A robot's wide track belts would grind along its aluminium skins when loaded. Wear strips under the belts prevent that. Measure from the skin's middle and its outer face.

- Belt: rubber timing belt, teeth 2.5 mm high every 10 mm. Unloaded, the tooth tips pass 3.3 mm from the skin.
- The skin ends 187 mm from the middle on top, and 192 mm below. The lower skin's last 3 mm slope away from the belt at 30°, down to a 0.3 mm edge.
- M3 threads lie under the skin at 183 mm, one toward each end.
- Up to 589 N presses the belt on, half the weight of the loaded robot, at 1.6 m/s.
- Stones and stair edges push single teeth inward just before they reach the strip. They must not hook, in either direction.
- Wet grit. It will be replaced when worn.
- Forty a year.

Low friction without grease, in the wet, points to acetal. At 3 mm thick the strip leaves 0.3 mm under an unloaded belt, and takes over as soon as weight comes on.

It is 24 mm wide and 384 mm long. Even if it carried the whole 589 N alone, on tooth tips that cover 35 % of its length, the pressure would be 589 / (24 × 375 × 0.35) = 0.19 MPa. Its ends lie 192 mm from the middle, so they cover the top skin's edge by 5 mm and are flush with the lower skin's.

Each end has a 30° ramp down to a 0.3 mm edge. A tooth that has been pushed in by up to 3 mm rides up it in either direction. Under the robot, one pushed in further can hook as long as the lower skin ends with the strip: it slopes away beneath the strip's last 3 mm and leaves a gap of up to 1.7 mm. The lower skin's designer is therefore asked to lengthen it by 5 mm at each end, to 197 mm from the middle, so that its slope begins 2 mm beyond the strip and stays clear of it when warmth lengthens the strip. Teeth pushed in by up to 5 mm then ride up both.

Two countersunk M3 screws hold the strip, with no head above its face. One sits in a slot: 30 K warmer, acetal grows 366 × 0.00009 × 30 = 1 mm more than aluminium between them, and with two round holes the strip would bow off the skin and close the 0.3 mm under the belt. The slot gives its screw 2 mm toward the middle and 1 mm toward the end. That screw is left a quarter turn short of tight, in thread locker. This lifts its head by 0.13 mm, so the slot is countersunk 0.3 mm deeper than the hole. The strip is laser-cut from sheet, then ramped and countersunk on the mill, so a worn one is cheap to replace.

CAD program (CadQuery, mm):

```python
"""Slide strip."""

from math import radians, tan
import cadquery as cq

CLEARANCE = {3: 3.4, 4: 4.5, 5: 5.5}
SUNK_HEAD = {3: 6.8, 4: 9.0, 5: 11.3}  # countersinks for ISO 10642
AXLE_GAP = 510
BULKHEAD_X = 72
BULKHEAD_T = 8
BULKHEAD_Y = AXLE_GAP / 2 - BULKHEAD_X
STRIP_T, STRIP_OVER = 3, 5
STRIP_HALF = BULKHEAD_Y + BULKHEAD_T / 2 + STRIP_OVER
RAMP_ANGLE, RAMP_LAND = 30, 0.3  # leads the belt's teeth onto the strips and the bottom skin
SLIDE_STRIP_W = 24
SLOT_ROOM = (2, 1)  # for its screw, toward the strip's middle and end: acetal grows more than the skin
SLOT_SINK = 0.3  # deeper than the hole's countersink, since its screw is left short of tight


def ramps(thickness):
    """The wedges that come off both ends of a plate on which a main belt slides."""
    run = (thickness - RAMP_LAND) / tan(radians(RAMP_ANGLE))
    return (
        cq.Workplane("YZ")
        .polyline([(STRIP_HALF - run, thickness), (STRIP_HALF, RAMP_LAND), (STRIP_HALF, thickness)])
        .close()
        .extrude(SLIDE_STRIP_W, both=True)
        .mirror("XZ", union=True)
    )


SLIDE_STRIP_SCREWS = [(0, e * BULKHEAD_Y) for e in (1, -1)]


def sunk_slot(screw, neck, mouth, thickness):
    """Lets the strip slide under one of its screws."""
    (x, y), (inward, outward) = screw, SLOT_ROOM
    travel = inward + outward
    y += (outward - inward) / 2
    sink = (mouth - neck) / 2
    through = cq.Workplane("XY", origin=(x, y, 0)).slot2D(travel + neck, neck, 90).extrude(thickness)
    countersink = (
        cq.Workplane("XY", origin=(x, y, thickness - sink))
        .slot2D(travel + neck, neck, 90)
        .workplane(offset=sink)
        .slot2D(travel + mouth, mouth, 90)
        .loft(ruled=True)
    )
    return through, countersink


thickness = STRIP_T
slotted, *screws = SLIDE_STRIP_SCREWS
neck, mouth = CLEARANCE[3], SUNK_HEAD[3] + 2 * SLOT_SINK
through, countersink = sunk_slot(slotted, neck, mouth, thickness)

result = (
    cq.Workplane("XY")
    .box(SLIDE_STRIP_W, 2 * STRIP_HALF, thickness, centered=(True, True, False))
    .edges("|Z")
    .fillet(4)
    .cut(ramps(thickness))
    .faces(">Z")
    .workplane(origin=(0, 0, thickness))
    .pushPoints(screws)
    .cskHole(CLEARANCE[3], SUNK_HEAD[3], 90)
    .cut(through)
    .cut(countersink)
)
```
